- Spacer between a buffer and the bar that holds it, at the top of a robot's vertical travel. Datum: the height at which the rising carriage's bracket touches the buffer.
- Buffer: 50 mm across, 45 high, M10 x 20 stud. It may be crushed by 22.
- Holding bar: flat face with an M10 thread, 24 deep. Its height follows from this part.
- A tube with the arm's leads rises with the carriage. Its top is 83 above the datum at first touch, and it must not reach the bar.
- Sideways room from the buffer's axis: tube at 30, ball nut at 30. The nut rises with the bracket, and its top is 33 above the datum at first touch. Behind the buffer the column has an open slot.
- Load: 30 kN in line with the axis, rarely.
- One per robot, 120 a year.

Without a spacer the bar would start 45 mm above the datum, right in the tube's way. With the buffer crushed, the tube's top comes to 83 + 22 = 105 mm. A post of 90 mm puts the bar at 135, so 30 mm stay free for the leads.

Round bar suits a part loaded only along its axis: S235, 40 mm across, sawn and tapped at both ends. It backs most of the buffer's face, and leaves 10 mm to the tube and 10 to the ball nut, which comes up beside the post's lower end when the buffer is crushed. At the tapped end 30 kN gives 30,000 / 1,178 = 25 MPa.

Both ends have the same M10 thread, 24 deep. One takes the buffer's stud, the other a piece of threaded rod into the bar, and the post can go in either way up. The two drillings, 28.5 mm each, leave 33 mm solid between them.

CAD program (CadQuery, mm):

```python
"""Buffer post, from an end face at z = 0. In place, its lower end is 45 above the brief's datum."""

import cadquery as cq

PITCH = {4: 0.7, 5: 0.8, 6: 1, 8: 1.25, 10: 1.5, 12: 1.75, 16: 2, 20: 2.5}
THREAD = {4: 9, 5: 12, 6: 15, 8: 18, 10: 24, 12: 24}  # how deep a blind hole is tapped
BUFFER = (50, 45, 10, 20)
BUFFER_POST_D, BUFFER_POST_L = 40, 90  # holds the bar clear of the tube with the arm's leads


def tapped(wp, m, depth=None):
    """A blind thread, drilled three pitches deeper."""
    depth = depth or THREAD[m]
    return wp.cboreHole(core(m), m, depth, depth + 3 * PITCH[m])


def core(m):
    """The tap drill."""
    return {8: 6.8, 12: 10.2}.get(m, m - PITCH[m])


post = cq.Workplane("XY").circle(BUFFER_POST_D / 2).extrude(BUFFER_POST_L)
for end in (">Z", "<Z"):
    post = tapped(post.faces(end).workplane(), BUFFER[2])

result = post
```
